Two of these hang a 2.5 kg rack power unit on 19-inch rails, so 40,000 are needed a year. Take the datum at the corner of the case's side and its rail-side face, at half height, with x outward and y along the side. The case is 108 mm deep and has M4 threads at y = 24 and 84, z = ±10. The rack's screws, up to M6, stand at x = 10.05, z = ±15.9; the panel's edge is at x = 18.8 by the rack standard, and the rails leave 2.5 mm beside the case. Height may not pass 44.45 mm. Somebody leaning on the unit's far end puts about 10 N·m on each bracket, tipping it downwards.

The tipping moment settles the thickness. Over rack screws 31.75 mm apart, 10 N·m is 315 N each, acting 6.9 mm from the bend. Half the height, 21.8 mm, then sees about 150 MPa at 2 mm, which DC01 steel normally bears. At 1.5 mm it would be over 260 MPa. Sheet of 2.5 mm would use up all the room beside the case.

It is an angle, stamped and formed in a progressive die, then tumbled and powder coated. The long leg runs 104 mm along the case to spread the load over four M4 screws. These are countersunk to 8.4 mm, so no head stands out towards the rail.

The slots are 10.5 x 7 mm, which gives an M6 screw sideways play for rails that are not quite true. Their inner ends stay 2 mm clear of the bend. The free corners are rounded to 2.5 mm for the hands that hold them.

The model, in CadQuery:

```python
"""Rack bracket. The origin is the corner between the ear's face and the case, at half height."""

import cadquery as cq

LENGTH, DEPTH, HEIGHT = 445, 108, 43.6
R = 1.2  # inside radius
END_X = LENGTH / 2
FRONT_Y = DEPTH / 2
FLAT_HEAD = {3: (5.6, 1.65), 4: (7.5, 2.2)}  # across and high: DIN 965
SINK = {d: (d + 2 * FLAT_HEAD[d][1], hole) for d, hole in ((3, 4.6), (4, 5.8))}  # countersink, which takes the head with its rim, and its hole
RACK_W, RACK_HOLES, RACK_RISE, RACK_SLOT = 482.6, 466, 31.75, (10.5, 7)
BRACKET_T, BRACKET_L, BRACKET_CORNER = 2, 104, 2.5
BRACKET_SCREWS = [(y, HEIGHT / 2 + z) for y in (-30, 30) for z in (-10, 10)]

ear_x = RACK_W / 2 - END_X

bracket = (
    cq.Workplane("XY")
    .polyline([
        (0, 0),
        (ear_x, 0),
        (ear_x, BRACKET_T),
        (BRACKET_T, BRACKET_T),
        (BRACKET_T, BRACKET_L),
        (0, BRACKET_L),
    ])
    .close()
    .extrude(HEIGHT / 2, both=True)
)
bracket = bracket.edges("|Z and <X and <Y").fillet(R + BRACKET_T)
bracket = bracket.edges(cq.selectors.NearestToPointSelector((BRACKET_T, BRACKET_T, 0))).fillet(R)
bracket = bracket.edges("(|Y and >X) or (|X and >Y)").fillet(BRACKET_CORNER)

slots = (
    cq.Workplane("XZ", origin=(RACK_HOLES / 2 - END_X, 0, 0))
    .rarray(1, RACK_RISE, 1, 2)
    .slot2D(*RACK_SLOT)
    .extrude(-BRACKET_T)
)
bracket = bracket.cut(slots)

result = (
    bracket
    .copyWorkplane(cq.Workplane("YZ", origin=(BRACKET_T, FRONT_Y, -HEIGHT / 2)))
    .pushPoints(BRACKET_SCREWS)
    .cskHole(SINK[4][1], SINK[4][0], 90)
)
```
